- Carries a cleaning wire through a stove's jet when the user shakes the stove, and falls back by itself.
- It moves in a vertical 3 mm bore. Datum z = 0 is where the bore meets its floor, a 118° drill point going down.
- Between z = 3.4 and 5.5 the bore widens to as much as 5 mm.
- At z = 13.45 a 60° cone begins and narrows to the orifice, 0.4 mm wide, from 15.7 to 16.5.
- The wire is 0.35 mm thick and 5 mm long, with a head 0.6 mm across and 0.3 mm high. It must clear the orifice at rest and pass right through it when thrown up.
- Petrol vapour, 0.06 g/s at 1 bar and up to 300 °C, flows past at all times, also with the weight at the top.
- 50,000 a year.

A square rod in a round bore guides itself and leaves a path for vapour. At 2 mm across flats its corners have 0.09 mm of play, and 7.1 - 4 = 3.1 mm² stays open, 24 times the orifice's area.

Brass C260 is ductile enough to crimp. The rod is turned at both ends and parted, and its nose is pinched over the wire's head, which sits 1.5 mm deep.

The square part is 9.5 mm long, so it crosses the wide place in the bore without tipping. With the 2 mm nose, the wire's tip rests 1.15 mm below the orifice. After 3.4 mm of travel it stands 1.4 mm beyond it. The pinched nose is 2.1 x 1.3 mm, and being flat it cannot seal on the round cone. The tail tapers to 1.5 mm and rests on the drill point.

Under pressure the weight does not fall back by itself. At 1 bar the vapour pushes the wire out of the orifice with 0.1 N/mm² x 0.096 mm² = 9.6 mN, while 42 mm³ of brass, 0.36 g, pull down with only 3.5 mN. It would take 1 g, and even a brass rod that filled the bore would weigh less. So the writer of the stove's instructions is asked to say: shake it only with the valve shut, the flame out, the stove cool and the pressure gone. The weight drops below 0.37 bar, and what pressure a blocked jet has held back leaves past the wire once that is through.

The part in FreeCAD (millimetres):

```python
"""Needle weight. Its corners guide it in the chamber, and the vapour passes along its flats.

Here z = 0 is the tail's end, which at rest lies 0.45 mm below the brief's datum.
It falls back only below 0.37 bar, so the stove is shaken with its valve shut and the pressure gone.
"""

from math import radians, sqrt, tan
import FreeCAD as App
import Part
from FreeCAD import Vector

DRILL_POINT = 118
CHAMBER_D = 3
WEIGHT_AF, WEIGHT_L, NOSE_D, NOSE_L, NOSE_CHAMFER, TAIL_D, TAIL_L = 2, 9.5, 1.8, 2, 0.2, 1.5, 1
CRIMP_W, CRIMP_T = 2.1, 1.3  # the nose is pinched flat over the wire's head, so it cannot seal on the jet's cone
NEEDLE_D = 0.35
NEEDLE_HEAD_H = 0.3
NEEDLE_HOLE = 0.65
NEEDLE_GRIP = 1.5


def point_depth(d, angle=DRILL_POINT):
    return d / 2 / tan(radians(angle / 2))


def turned(*corners):
    """A round piece from its half section of (radius, z) corners."""
    points = [Vector(0, r, z) for r, z in corners]
    section = Part.Face(Part.makePolygon(points + points[:1]))
    return section.revolve(Vector(0, 0, 0), Vector(0, 0, 1), 360)


crimped = True

width, thickness, hole = (CRIMP_W, CRIMP_T, NEEDLE_D) if crimped else (NOSE_D, WEIGHT_AF, NEEDLE_HOLE)
top, corner, nose = WEIGHT_L + NOSE_L, WEIGHT_AF / sqrt(2), width / 2

# The tail's cone runs out at the corners of the square, TAIL_L up
flare = TAIL_D / 2 + (corner - TAIL_D / 2) * WEIGHT_L / TAIL_L
body = Part.makeBox(WEIGHT_AF, WEIGHT_AF, WEIGHT_L, Vector(-WEIGHT_AF / 2, -WEIGHT_AF / 2, 0)).common(
    turned((0, 0), (TAIL_D / 2, 0), (flare, WEIGHT_L), (0, WEIGHT_L))
)

flats = Part.makeBox(CHAMBER_D, thickness, NOSE_L, Vector(-CHAMBER_D / 2, -thickness / 2, WEIGHT_L))
tip = turned(
    (0, WEIGHT_L), (nose, WEIGHT_L), (nose, top - NOSE_CHAMFER), (nose - NOSE_CHAMFER, top), (0, top)
).common(flats)

needle_hole = Part.makeCylinder(hole / 2, NEEDLE_GRIP, Vector(0, 0, top - NEEDLE_GRIP))
head_pocket = turned(
    (0, -point_depth(NEEDLE_HOLE)), (NEEDLE_HOLE / 2, 0), (NEEDLE_HOLE / 2, NEEDLE_HEAD_H), (0, NEEDLE_HEAD_H)
).translated(Vector(0, 0, top - NEEDLE_GRIP))

result = body.fuse(tip).removeSplitter().cut(needle_hole).cut(head_pocket).removeSplitter()
Part.show(result)
```
